The thumb of a robot hand holds its own motor, whose wires run down past two moving joints. Where they leave the thumb's metal shell, something must take their pull and keep them off the edge.

Datum: the motor's axis; x across the thumb, y toward its pad side, in mm.

- Shell: inside walls at x = 8.5 and y = 5.5, joined by a 5.5 mm inner radius. Its sawn edge is the lower end of the room.
- Motor: a 10 mm cylinder, running past the edge on both sides.
- Drive housing: an arm on each side of the motor, out to x = 6.5 and up to y = 0.5, also running past the edge.
- Lead: six thin silicone-covered wires, a bundle of about 2.1 mm, at x = 5.3, y = 3.05, parallel to the axis.
- Below, the lead hangs in a slack loop and is flexed by each thumb movement.
- Must go in with the plug already fitted.
- 3,000 a year.

The lead already lies in the corner between motor and shell, so I fill that corner with a rubber block and let the motor be the other half of the clamp. That needs no screw or tie in a thumb with no room for one.

The block follows the shell's inner radius on one side and the motor's cylinder on the other. A groove 1.7 mm wide and 1.7 mm deep opens toward the motor. The wires are laid in from the side, so the plug never has to pass through a hole, and the motor then closes the groove. About 1.1 mm of rubber remains between the wires and the shell.

The groove is smaller than the bundle on purpose. One cut to the bundle's own size, where the lead lies, guides the wires but does not grip them: it is 2.15 mm deep from the motor's face, 0.05 mm more than the bundle, so a pull on the loop reaches the wires' joints in the motor. At 1.7 mm the groove squeezes the bundle by 0.4 mm, about a fifth.

It is 4 mm long, starting flush with the shell's edge, and is bonded to the shell so that the pull of the loop cannot draw it out. The section is constant along its length, so it is compression moulded in chloroprene in a simple cavity.

The part in FreeCAD (millimetres):

```python
"""Lead grommet. Fills a corner of the thumb shell, and clamps the motor's lead against the motor.
The motor's axis is at x = 0, y = 12.1; z = 0 is the shell's sawn edge, and z points into the shell."""

import FreeCAD as App
import Part
from FreeCAD import Vector

GEAR_MODULE = 0.4
GEAR_TEETH = 22
CENTRES = GEAR_MODULE * GEAR_TEETH
MOTOR_D = 10
THUMB_Y, THUMB_W, THUMB_T, THUMB_WALL, THUMB_CORNERS = 8.5, 20.2, 19, 1, (5, 6.5)
THUMB_ROD_Y = 3.3
LEAD_D, GROMMET_L = 2.1, 4
GROOVE = LEAD_D - 0.4  # width, and depth from the motor's face; squeezes the lead by a fifth
UP = Vector(0, 0, 1)

y = THUMB_ROD_Y + CENTRES
THUMB_MOTOR = App.Placement(Vector(0, y, 0), App.Rotation(UP, 180 - 60))  # its lead lies in a corner of the thumb shell


def thumb_section(inset):
    width, depth = THUMB_T - 2 * inset, THUMB_W - 2 * inset
    section = Part.makeBox(width, depth, GROMMET_L, Vector(-width / 2, THUMB_Y - depth / 2, 0))
    uprights = [e for e in section.Edges if e.BoundBox.ZLength > GROMMET_L / 2]
    corners = [e for e in uprights if e.CenterOfMass.y > THUMB_Y]
    return section.makeFillet(THUMB_CORNERS[1] - inset, corners)


GROOVE_END = Vector(0, -(MOTOR_D + GROOVE) / 2, 0)  # centre of its round floor, from the motor's axis

corner = Part.Face(Part.makePolygon([
    Vector(0, y + 0.7, 0), Vector(THUMB_T, y + 0.7, 0), Vector(4, y + 10, 0), Vector(0, y + 0.7, 0),
])).extrude(UP * GROMMET_L)
motor = Part.makeCylinder(MOTOR_D / 2, GROMMET_L, Vector(0, y, 0))
groove = Part.makeBox(GROOVE, -GROOVE_END.y, GROMMET_L, Vector(-GROOVE / 2, GROOVE_END.y, 0))
groove = groove.fuse(Part.makeCylinder(GROOVE / 2, GROMMET_L, GROOVE_END))
groove = groove.transformed(THUMB_MOTOR.toMatrix())

grommet = thumb_section(THUMB_WALL).common(corner).cut(motor).cut(groove)

result = grommet.removeSplitter()
Part.show(result)
```
